- Carries the slip clutch of a toy robot's gearbox and keeps its spring squeezed, so the housing feels no thrust.
- Datum: the right bearing's inner face, x to the left.
- Blind bearings of 2.1 mm bore: x = -3.1 to 0, and 24.7 to 29.4.
- Pinion, 1.98 mm bore, x = 0.2 to 8.3: it must stay fixed on the shaft.
- Sliding ring, 2.25 mm bore, from 9.2 to 10.7.
- Gear, 2.1 mm bore, up to x = 21.1. It turns on the shaft only when the clutch slips. Its left face has a recess 3.4 mm wide and 1 mm deep.
- The spring pushes gear and pinion apart with 20 N.
- Teeth pass 1.7 mm from the axis between x = 21.5 and 24.5.
- On the side away from these teeth, a pad of the housing faces the gear from x = 21.3 on. It keeps 1.5 mm from the axis.
- Side loads at worst: 40 N in the pinion's middle, 11 N at the gear. About 70 rpm, greased.
- 60,000 a year.

The bores set a 2 mm shaft. With 40 N close to the right bearing, it bends with about 165 N mm inside the pinion. On a 0.785 mm³ section that is 210 MPa, and only when the clutch slips at its stiffest. Drawn C10C stands that, and it is soft enough to upset.

The spring needs something to pull against. A collar of 3.2 mm diameter and 0.9 mm thickness lies in the gear's recess. Upsetting it from the wire saves a groove and a clip, and wastes no steel. It bears on the gear at about 20 / 4.6 = 4 MPa.

At the other end, a knurl from x = 0.5 to 8.0 holds the pinion. It rises to 2.05 mm at most, because the gear's 2.1 mm bore has to slide over it first. Pressing the pinion on shuts in gear, spring and ring as one unit.

The shaft is 32 mm long, from x = -3 to 29. That leaves 0.3 mm of end play: 0.1 mm to the right, where the shaft meets the end of its bearing, and 0.2 mm to the left, where the gear meets the housing's pad. Both ends are chamfered to 1.5 mm, so they find their bores when the housing closes.

CAD program (CadQuery, mm):

```python
"""Clutch shaft. Along z from its right end, which lies at the brief's x = -3. The knurl under the pinion isn't drawn.
PIN_2_X and SECOND_X count from the brief's x = 19."""

import cadquery as cq

CLUTCH_SHAFT = 2
PIN_2_X = (-22, 10)
CLUTCH_COLLAR = (3.2, 1)
SECOND_X = (-0.9, 2.1)


def clutch_shaft_profile():
    """Diameter and level along the clutch shaft, from its right end."""
    (d, thick), length, top = CLUTCH_COLLAR, PIN_2_X[1] - PIN_2_X[0], SECOND_X[1] - PIN_2_X[0]
    return [(CLUTCH_SHAFT - 0.5, 0), (CLUTCH_SHAFT, 0.25), (CLUTCH_SHAFT, top - thick), (d, top - thick), (d, top - 0.1), (CLUTCH_SHAFT, top - 0.1),
            (CLUTCH_SHAFT, length - 0.25), (CLUTCH_SHAFT - 0.5, length)]


profile = clutch_shaft_profile()
rim = [(d / 2, h) for d, h in profile]

shaft = (
    cq.Workplane("XZ")
    .polyline([(0, profile[0][1])] + rim + [(0, profile[-1][1])])
    .close()
    .revolve(360, (0, 0), (0, 1))
)

result = shaft
```
